This panel closes the back of a desktop mill, carries its power supplies and presents its sockets. Quantity: 450 a year.

Datum: machine centre, x to the right as seen from the machine's front, z up from the bench.
- The back to be closed runs from z 20 to z 418, and to the uprights' outer faces at x ±274.
- Uprights: M4 threads at x ±266.5, z 80, 200 and 350. Above z 397 only x ±249 is free. A top cover's lip has M3 threads at x ±70 and ±215, z 406.
- Supplies inside, 1.6 kg: M4 threads at ±85, ±22 about x −38, z 363 and x −44, z 286.5. Contactor, 0.2 kg: M3 at x 139, z 347 and x 99, z 293.
- At z 376: mains inlet at x 122, cut-out 48 x 28 mm, M3 screws at z ±20; earth stud at 163; USB at 186 (16 mm); stop socket at 212 and air at 237 (12 mm).
- Blower outlet, 32 x 22 mm, at x −198, z 258.
- Service opening, 280 x 42 mm, at z 57, with a hatch on M3 screws at x ±145, z 43 and 71.

The supplies give off heat, with no fan. The panel must be earthed.

Everything here lies in one plane, so the panel is a flat laser-cut sheet with no folds. In 1.21 mm 5052 aluminium it is light to lift off and spreads heat from the supplies bolted flat to it. It is painted, with bare patches under the supplies and at the earth stud for contact.

It is 547 mm wide up to z = 396 and 497 mm above, to pass the step.

Cooling is by rising air: 17 slots low on the right let it in, and groups of 10 and 9 slots higher up let it out. All are 4 mm wide, too narrow for a finger. Five more slots, 30 x 22 mm overall, sit inside the blower's outlet.

Inlet, contactor and hatch are held by M3 clinch nuts, because the sheet is too thin to tap.

The part in build123d (millimetres):

```python
"""Rear cover. With the blower's own vent, and a low and two high ones for the compartment."""

import math
from build123d import *

ADD, CUT = Mode.ADD, Mode.SUBTRACT
RIGHT, LEFT, BACK, FRONT, UP, DOWN = (Vector(v) for v in ((1, 0, 0), (-1, 0, 0), (0, 1, 0), (0, -1, 0), (0, 0, 1), (0, 0, -1)))
SIDES = (-1, 1)
HERE = Location()
STEEL_T = 1.21
PITCH = {3: 0.5, 4: 0.7, 5: 0.8, 6: 1}
TAP_DRILL = {3: 2.5, 4: 3.3, 5: 4.2, 6: 5}
CLEARANCE = {2.5: 2.9, 2.9: 3.4, 3: 3.4, 4: 4.5, 5: 5.5, 6: 6.6}
COUNTERBORE = {3: 6.2, 4: 8, 5: 9.5, 6: 11}
PILOT = 2.3
CLINCH = {3: (4.2, 6.3, 1.5), 4: (5.4, 7.9, 2)}   # a clinch nut's hole, and its body's width and height
FOOT_H = 20
BAY_WINDOW, HATCH_LAP = (280, 42, 5, (0, 57)), 10                                 # the Y drive is cleaned and greased through it
UPRIGHT_X = 259
UPRIGHT_T = 15
HINGE_STEP = 397
REAR_Y = 258
UPRIGHT_REAR, LINER_X = REAR_Y - STEEL_T, UPRIGHT_X + UPRIGHT_T
SEAT_Z = 23
RAIL_W = 15
GAUGE = 38
PROFILE_W = 110
CHANNEL_W = 50
STRIP_T = 7
BEAM_Z = 302
BEAM_UNDER = BEAM_Z - PROFILE_W / 2 - STRIP_T
BOX_TOP = 418
BOX_X = 248.5
BOX_LIP = 18
SHELF_TOP = BEAM_UNDER
OUTLET = (-198, 226)
EXHAUST = (32, 22)
EXHAUST_Z = 18


def facing(point, way, x_dir=None):
    """A place at the point whose z axis runs along the way."""
    return Location(Plane(origin=point, z_dir=way, x_dir=x_dir))


def rounds(points, d, length, way=UP, mode=ADD):
    """Cylinders that start at the points and run along the way."""
    with Locations(*(facing(p, way) for p in points)):
        Cylinder(d / 2, length, align=(Align.CENTER, Align.CENTER, Align.MIN), mode=mode)


def holes(points, d, depth, way=DOWN, lead_in=0):
    rounds(points, d, depth, way, CUT)
    if lead_in:
        with Locations(*(facing(p, way) for p in points)):
            Cone(d / 2 + lead_in, d / 2, lead_in, align=(Align.CENTER, Align.CENTER, Align.MIN), mode=CUT)


def outline(points, plane=Plane.XY):
    """A polygon; a third number rounds that corner."""
    with BuildSketch(plane) as sketch:
        Polygon(*(p[:2] for p in points), align=None)
        for x, y, radius in (p for p in points if len(p) == 3):
            fillet(sketch.vertices().sort_by_distance((x, y, 0))[0], radius)
    return sketch.sketch


def rectangle(w, h, radius=0, at=(0, 0)):
    corners = [(at[0] + x * w / 2, at[1] + y * h / 2) for x, y in ((-1, -1), (1, -1), (1, 1), (-1, 1))]
    return [(*c, radius) for c in corners] if radius else corners


def prism(points, axis, start, end, mode=ADD):
    """An outline in the other two coordinates, extruded along x, y or z."""
    plane, way = {"x": (Plane.YZ.offset(start), RIGHT), "y": (Plane.XZ.offset(-start), BACK), "z": (Plane.XY.offset(start), UP)}[axis]
    extrude(outline(points, plane), end - start, dir=way, mode=mode)


def level(points, z):
    return [(x, y, z) for x, y in points]


class Screws:
    """Like screws that point one way. Heads bear at the seats; grip is what they pass before their thread takes.
    through: the thickness of a piece that is tapped right through; clinched: that of a sheet with clinch nuts behind it.
    Short button screws clamp thin sheet and hardly stretch, so they are bought with a dry locking patch (DIN 267-28), which harms neither ABS nor acrylic."""
    kinds = {"Cap screw": "ISO4762", "Button screw": "ISO7380", "Set screw": "ISO4026", "Tapping screw": "TAPPING"}
    sets = []

    def __init__(self, kind, d, length, seats, way, grip, frames=(HERE,), on="frame", sunk=0, through=0, clinched=0):
        self.d, self.length, self.grip, self.on, self.sunk, self.through, self.clinched = d, length, grip, on, sunk, through, clinched
        size = f"{d}x{length}" if kind == "Tapping screw" else f"M{d}x{length}"
        patch = " with polyamide thread lock patch" * (kind == "Button screw" and length <= 8)
        self.kind, self.name, self.bought = kind, f"{kind} {size}", f"{self.kinds[kind]} {size}{patch}"
        self.places = [frame * facing(seat, -way) for frame in frames for seat in seats]
        before = sum(len(s.places) for s in self.sets if s.name == self.name)
        self.copies = [f"{self.name}-{before + k + 1}" for k in range(len(self.places))]
        self.sets.append(self)

    def within(self, box, at, depth):
        """The points at that depth under the heads that lie in the box, with the screws' way; both as a piece placed at `at` sees them."""
        planes = [Plane(at.inverse() * place) for place in self.places]
        inside = lambda p: all(lo - 0.15 <= v <= hi + 0.15 for lo, v, hi in zip(box.min, p, box.max))
        found = [(p.origin - p.z_dir * depth, -p.z_dir) for p in planes]
        return [(point, way) for point, way in found if inside(point)]


def cut_along(found, d, start, length):
    with Locations(*(facing(point + way * start, way) for point, way in found)):
        Cylinder(d / 2, length, align=(Align.CENTER, Align.CENTER, Align.MIN), mode=CUT)


def screw_holes(part, at=HERE, clear=(), passing=(), tap=()):
    """Holes in a piece that is placed at `at`: for screws that it seats, that only pass through it, and that it takes."""
    box = part.part.bounding_box()
    for screws in clear:
        found = screws.within(box, at, 0)
        cut_along(found, CLEARANCE[screws.d], 0, screws.grip)
        if screws.sunk:
            cut_along(found, COUNTERBORE[screws.d], -screws.sunk, screws.sunk)
    for screws in passing:
        cut_along(screws.within(box, at, screws.grip), CLEARANCE[screws.d], -screws.grip, screws.grip)
    for screws in tap:
        found, taken = screws.within(box, at, screws.grip), screws.length - screws.grip
        if screws.kind == "Tapping screw":
            cut_along(found, PILOT, 0, taken + 1)
        elif screws.clinched:
            cut_along(found, CLINCH[screws.d][0], 0, screws.clinched)
        elif screws.through:
            cut_along(found, screws.d, 0, screws.through)
        else:
            thread = math.ceil(taken + 1.5 * PITCH[screws.d])
            cut_along(found, screws.d, 0, thread)
            cut_along(found, TAP_DRILL[screws.d], 0, thread + math.ceil(3 * PITCH[screws.d]))


LIP_SCREWS = Screws("Button screw", 3, 5, [(x, REAR_Y, BOX_TOP - BOX_LIP + 6) for x in (-215, -70, 70, 215)], FRONT, STEEL_T, clinched=STEEL_T)
REAR_SCREWS = Screws("Button screw", 4, 8, [(s * (UPRIGHT_X + UPRIGHT_T / 2), REAR_Y, z) for s in SIDES for z in (80, 200, 350)], FRONT, STEEL_T)
HATCH = facing((0, REAR_Y, BAY_WINDOW[3][1]), BACK, RIGHT)
HATCH_SCREWS = Screws("Button screw", 3, 5, [(s * (BAY_WINDOW[0] + HATCH_LAP) / 2, y, STEEL_T) for s in SIDES for y in (-14, 14)], DOWN, STEEL_T, [HATCH], clinched=STEEL_T)
SUPPLY_48, SUPPLY_24, CONTACTOR = (facing((x, UPRIGHT_REAR, z), FRONT, RIGHT) for x, z in ((-38, 363), (-44, 286.5), (119, 320)))
SUPPLY_HOLES = [(x, y) for x in (-85, 85) for y in (-22, 22)]
SUPPLY_SCREWS = Screws("Button screw", 4, 6, level(SUPPLY_HOLES, -STEEL_T), UP, STEEL_T, [SUPPLY_48, SUPPLY_24])
CONTACTOR_SCREWS = Screws("Button screw", 3, 6, [(s * 20, s * 27, 3) for s in SIDES], DOWN, 3, [CONTACTOR], clinched=STEEL_T)
PANEL_Z = 376
MAINS, EARTH, USB, STOP_SOCKET, AIR = (facing((x, REAR_Y, PANEL_Z), BACK, RIGHT) for x in (122, 163, 186, 212, 237))
MAINS_SCREWS = Screws("Button screw", 3, 6, [(0, s * 20, 3) for s in SIDES], DOWN, 3, [MAINS], clinched=STEEL_T)
DATUM_X = GAUGE + RAIL_W / 2


def seats():
    """Not used for this panel: the flats of the extrusion that carries a pair of the machine's rails. They are milled together, each from edge to edge; an open edge is overrun."""
    inner = CHANNEL_W / 2
    return [(name, (a, 0, z), (b, 0, z)) for name, a, b, z in (("master rail's seat and shoulder", inner - 2, DATUM_X, SEAT_Z), ("second rail's seat", -PROFILE_W / 2 - 2, 2 - inner, SEAT_Z),
                                                              ("screw's floor", -inner, inner, 0))]


top, step = BOX_TOP - STEEL_T, HINGE_STEP - 1
with BuildPart() as part:
    half = [(LINER_X - 0.5, FOOT_H, 2), (LINER_X - 0.5, step, 2), (BOX_X, step), (BOX_X, top)]
    prism(half + [(-p[0], *p[1:]) for p in half[::-1]], "y", UPRIGHT_REAR, REAR_Y)
    with BuildSketch(Plane.XZ.offset(-REAR_Y)):
        for at, count, pitch, length in (((OUTLET[0], SHELF_TOP + EXHAUST_Z), 5, 6.5, EXHAUST[1]), ((150, 262), 17, 8, 30), ((-200, 368), 10, 8, 50), ((200, 330), 9, 8, 40)):
            with Locations(at), GridLocations(pitch, 1, count, 1):
                SlotOverall(length, 4, rotation=90)
        with Locations((MAINS.position.X, PANEL_Z)):
            RectangleRounded(48, 28, 1)                  # IEC 60320 C14 module
    extrude(amount=STEEL_T, mode=CUT)
    prism(rectangle(*BAY_WINDOW), "y", UPRIGHT_REAR, REAR_Y, CUT)
    for at, d in ((STOP_SOCKET, 12.2), (USB, 16.2), (AIR, 12.2), (EARTH, 4)):
        holes([at.position], d, STEEL_T, FRONT)
    screw_holes(part, clear=[REAR_SCREWS, LIP_SCREWS, SUPPLY_SCREWS], tap=[MAINS_SCREWS, CONTACTOR_SCREWS, HATCH_SCREWS])

result = part.part
```
